Between a tank's hatch and its plug-shaped cover, air must not leak in while a blower holds the tank at 8 kPa below the room. This part closes that gap.

Taking the tank's top face as zero and measuring down:

- The hatch is 116 x 280 mm with 40 mm corner radii. Its wall is 5 mm thick, and the edge is routed, so its size scatters by some tenths of a millimetre.
- The cover's plug stands inside that outline by 3.35 mm at the top and 3.55 mm at 12 mm depth. It reaches down 18 mm, and a rim above the tank's face stops it.
- The part stays on the cover when the cover is pulled out by hand, each day.
- It must go in again without rolling up.
- Dirty water and detergent wet it.

One per machine, 1,500 machines a year.

The gap is about 3.4 mm wide and varies with the routed edge, so the seal must be soft and thick. A moulded collar of closed-cell foam follows the scatter, soaks up no water and can still be pushed in by hand.

Free, it is about 5.3 mm thick where it meets the tank's wall, so the hatch squeezes it by a little over a third. Its bore is some 0.35 mm smaller than the plug on each side. It is stretched on, but this lengthens its 700 mm round by only some 2 mm, or 0.3 %, which hardly grips. The squeeze presses it as hard on the hatch as on the plug, and the plug has no ledge below it. By its stretch alone it could stay behind in the hatch when the cover is pulled. So the bore is bonded to the plug all round, over the full 12 mm, with a flexible instant adhesive and the primer that the cover's polypropylene needs. This adhesive would grab before the collar is home. The collar is therefore put on dry over the primed plug, then lifted off it length by length and pressed back on the adhesive. Once worn, it is replaced together with its cover.

It is 12 mm high. The upper 6 mm are nearly straight and seal against the 5 mm wall. The lower 6 mm taper inward until the free tip is 0.6 mm smaller than the hatch all round, and it stays slightly smaller when stretched on the plug. The tip therefore enters freely and the foam is squeezed gradually, which keeps it from rolling up.

CAD program (build123d, mm):

```python
"""Cap seal. Closed-cell collar on the hatch cover, drawn free: the hatch squeezes it by a third"""

import math
from build123d import *

CUT = Mode.SUBTRACT
HATCH_SIZE = (116, 280, 40)


def spot(axis, level, u, v):
    """A point of the sketch plane across that axis: (y, z) across x, (x, z) across y, (x, y) across z."""
    if isinstance(axis, Plane):
        return axis.from_local_coords((u, v, level))
    return Vector({"x": (level, u, v), "y": (u, level, v), "z": (u, v, level)}[axis])


def bends_of(corners):
    """Each corner (u, v, radius) with its radius and the directions to its two neighbours."""
    points = [Vector(c[0], c[1]) for c in corners]
    for k, p in enumerate(points):
        yield p, (*corners[k], 0)[2], (points[k - 1] - p).normalized(), (points[(k + 1) % len(points)] - p).normalized()


def sketch(axis, level, corners):
    """A closed outline of lines with rounded corners."""
    runs = []
    for p, r, a, b in bends_of(corners):
        half = math.acos(max(-1, min(1, a.dot(b)))) / 2
        run = [p + a * (r / math.tan(half)), p + (a + b).normalized() * (r / math.sin(half) - r), p + b * (r / math.tan(half))] if r else [p]
        runs.append([spot(axis, level, q.X, q.Y) for q in run])
    edges = []
    for run, following in zip(runs, runs[1:] + runs[:1]):
        if len(run) == 3:
            edges.append(Edge.make_three_point_arc(*run))
        if (following[0] - run[-1]).length > 1e-6:
            edges.append(Edge.make_line(run[-1], following[0]))
    return Face(Wire(edges))


def inset(corners, by):
    """The same outline, moved inward."""
    turn = math.copysign(1, sum(a[0] * b[1] - a[1] * b[0] for a, b in zip(corners, corners[1:] + corners[:1])))
    moved = []
    for p, r, a, b in bends_of(corners):
        sine = b.cross(a).Z * turn
        q = p + (a + b) * (by / sine)
        moved.append((q.X, q.Y, max(r - by * math.copysign(1, sine), 0.5) if r else 0))
    return moved


def rect(u0, u1, v0, v1, r=0):
    return [(u0, v0, r), (u1, v0, r), (u1, v1, r), (u0, v1, r)]


def taper(axis, *levels, mode=Mode.ADD):
    """Lofts straight through (level, outline) pairs."""
    loft([sketch(axis, level, corners) for level, corners in levels], ruled=True, mode=mode)


HATCH = rect(-HATCH_SIZE[0] / 2, HATCH_SIZE[0] / 2, -HATCH_SIZE[1] / 2, HATCH_SIZE[1] / 2, HATCH_SIZE[2])

with BuildPart() as p:
    taper("z", (0, inset(HATCH, -1.6)), (-6, inset(HATCH, -1.5)), (-12, inset(HATCH, 0.6)))
    taper("z", (0, inset(HATCH, 3.7)), (-12, inset(HATCH, 3.95)), mode=CUT)  # bonded to the cover's plug all round

result = p.part
```
